Background: in a robot reducer, two discs orbit on three cranks and roll inside a ring of pins, which gears the output down. One part number must serve both, although they run in opposite phase.

- Pins: forty, 7 mm, on a 165 mm circle; the disc advances one pin per orbit.
- Cranks: radius 46.5, 120° apart, throw 1.5. Caged 6 × 13.8 mm rollers run on 30 mm eccentrics, directly against the disc.
- Axial room: 15 mm.
- A 36 mm passage on the central axis stays clear.
- Three posts pass through, midway between cranks: rounded triangles, 12 mm radius about points (40, 0) and (53, ±12) along and across each post's line.
- Torque: 593 N m rated, 2,965 N m in a rare shock.
- Lobes true within 0.002 mm; no profile grinder is available.
- 24,000 a year.

Rollers and pins both run on the disc itself, so it is forged in 100Cr6 and hardened through. Faces and the 42 mm raceways are ground first, and the lobes are then ground from the raceways.

One pin per orbit on forty pins means 39 lobes. A flat wheel cannot follow a hollow root, so each root is relieved by a 6 mm circle about 0.4 mm deep, and the flank runs straight into it. Six 6.6 mm holes clamp the disc for this work.

The lobes stand a quarter pitch off the crank bores. Turning the disc over shifts them half a pitch, which is the opposite phase.

Width is 14.8 mm, for 0.1 mm of play each side. The centre hole is 36 + 2 × 1.5 = 39 mm. The windows have 14 mm corners, which leave the posts 0.5 mm at full throw. Webs of 6 mm remain round the raceways.

The model, in CadQuery:

```python
"""Cycloidal disc."""

import math
import cadquery as cq

END_PLAY = 0.1  # at each side of discs, cages and pins
PINS = 40
LOBES = PINS - 1
PIN_CIRCLE = 165
PIN_D = 7
THROW = 1.5
ECCENTRIC_D = 30
ECCENTRIC_W = 15
CRANKS = 3
MODULE = 1
GEAR_TEETH = 75
PINION_TEETH = 18
CRANK_R = MODULE * (GEAR_TEETH + PINION_TEETH) / 2
ROLLER_D = 6
RACE_EDGE = 0.3  # lead-in of both raceways
INPUT_BORE = 36  # passage for the motor's pinion
LAND_ANGLE = 180 / CRANKS  # lands and posts lie between the cranks
POST_SCREWS = ((53, -12), (53, 12))  # along and across a land
POST_DOWEL = (40, 0)
POST_CORNER = 12  # radius round each screw and dowel
DISC_W = ECCENTRIC_W - 2 * END_PLAY
DISC_HOLE = INPUT_BORE + 2 * THROW
DISC_BORE = ECCENTRIC_D + 2 * ROLLER_D
CLAMP_HOLE = 6.6  # holds the disc while its lobes are cut
CLAMP_HOLES = ((68, -36), (68, 36))
WINDOW_CORNER = POST_CORNER + THROW + 0.5
CIRCLE_RELIEF = 0.06  # the lobes are generated for a pin circle this much smaller in radius
PIN_RELIEF = 0.042  # and thinner pins: flanks stay tight, tips run clear
ROOT_D = 6  # relief between two lobes, where the grinding wheel runs out
ROOT_CIRCLE = 160.1
FLANK_START = 0.5  # share from root to tip at which the cycloid has turned from hollow to round
FLANK_RUN_OUT = 1.3  # straight on from there into the relief, so that no loaded pin reaches the relief's edge
LOBE_EDGE = 0.3  # leads the pins in
LOBE_PHASE = 90 / LOBES  # a quarter lobe, so the same disc turned over runs in opposite phase


def polar(radius, angle):
    return radius * math.cos(math.radians(angle)), radius * math.sin(math.radians(angle))


def turned(point, angle):
    cos, sin = polar(1, angle)
    return point[0] * cos - point[1] * sin, point[0] * sin + point[1] * cos


def on_lands(points):
    """The given points of one land, on all three."""
    return [turned(point, angle + LAND_ANGLE) for angle in CRANK_ANGLES for point in points]


CRANK_ANGLES = [360 * k / CRANKS for k in range(CRANKS)]
CRANK_POINTS = [polar(CRANK_R, angle) for angle in CRANK_ANGLES]
ROOT_ANGLES = [LOBE_PHASE + 360 * k / LOBES for k in range(LOBES)]
CLAMP_POINTS = on_lands([polar(*hole) for hole in CLAMP_HOLES])


def through_bore(diameter, low, high, edge):
    """A bore with a lead-in at each end."""
    radius = diameter / 2
    return (
        cq.Workplane("XZ")
        .polyline([(0, low), (radius + edge, low), (radius, low + edge), (radius, high - edge), (radius + edge, high), (0, high)])
        .close()
        .revolve(360, (0, 0), (0, 1))
    )


def lobe_point(share, stock=0):
    """The disc's outline from one tip (share -1) through the root on +x (0) to the next tip (1), with that stock on it."""
    angle = share * abs(share) * 180 / LOBES
    ring, swing = cq.Vector(polar(PIN_CIRCLE / 2 - CIRCLE_RELIEF, angle)), cq.Vector(polar(THROW, PINS * angle))
    contact = ring - swing - (ring - swing * PINS).normalized() * (PIN_D / 2 - PIN_RELIEF - stock)
    return contact.x, contact.y


def lobe_flank(steps):
    """One flank from its foot in the root's relief: a straight run-out, then that many steps along the cycloid to the tip."""
    start = cq.Vector(lobe_point(FLANK_START))
    normal = cq.Vector(lobe_point(FLANK_START, FLANK_RUN_OUT)) - start
    foot = start + cq.Vector(turned(normal.toTuple(), -90))
    return [(foot.x, foot.y), *(lobe_point(FLANK_START + (1 - FLANK_START) * k / steps) for k in range(steps + 1))]


rising = lobe_flank(12)
falling = [(x, -y) for x, y in reversed(rising)]
gap = [falling[-2], falling[-1], rising[0], rising[1]]
lobe = rising[1:] + [turned(point, 360 / LOBES) for point in falling[1:-1]]

outline = cq.Workplane("XY", origin=(0, 0, -DISC_W / 2))
for root in ROOT_ANGLES:
    outline = outline.polyline([turned(point, root) for point in gap])
    outline = outline.spline([turned(point, root) for point in lobe])

disc = (
    outline.close()
    .extrude(DISC_W)
    # The lobes are ground with a flat wheel, not a formed one, so the roots are relieved
    .pushPoints([polar(ROOT_CIRCLE / 2, angle) for angle in ROOT_ANGLES])
    .circle(ROOT_D / 2)
    .cutBlind(DISC_W)
    .faces("|Z")
    .edges()
    .chamfer(LOBE_EDGE)
    .pushPoints([(0, 0)])
    .circle(DISC_HOLE / 2)
    .pushPoints(CLAMP_POINTS)
    .circle(CLAMP_HOLE / 2)
    .cutBlind(DISC_W)
)

# Rounded triangular windows round the carrier's posts
window = (
    cq.Workplane("XY")
    .polyline([POST_DOWEL, *POST_SCREWS])
    .close()
    .offset2D(WINDOW_CORNER, "arc")
    .extrude(DISC_W, both=True)
)
for angle in CRANK_ANGLES:
    disc = disc.cut(window.rotate((0, 0, 0), (0, 0, 1), angle + LAND_ANGLE))

raceway = through_bore(DISC_BORE, -DISC_W / 2, DISC_W / 2, RACE_EDGE)
for x, y in CRANK_POINTS:  # the rollers' outer raceways
    disc = disc.cut(raceway.translate((x, y, 0)))

result = disc
```
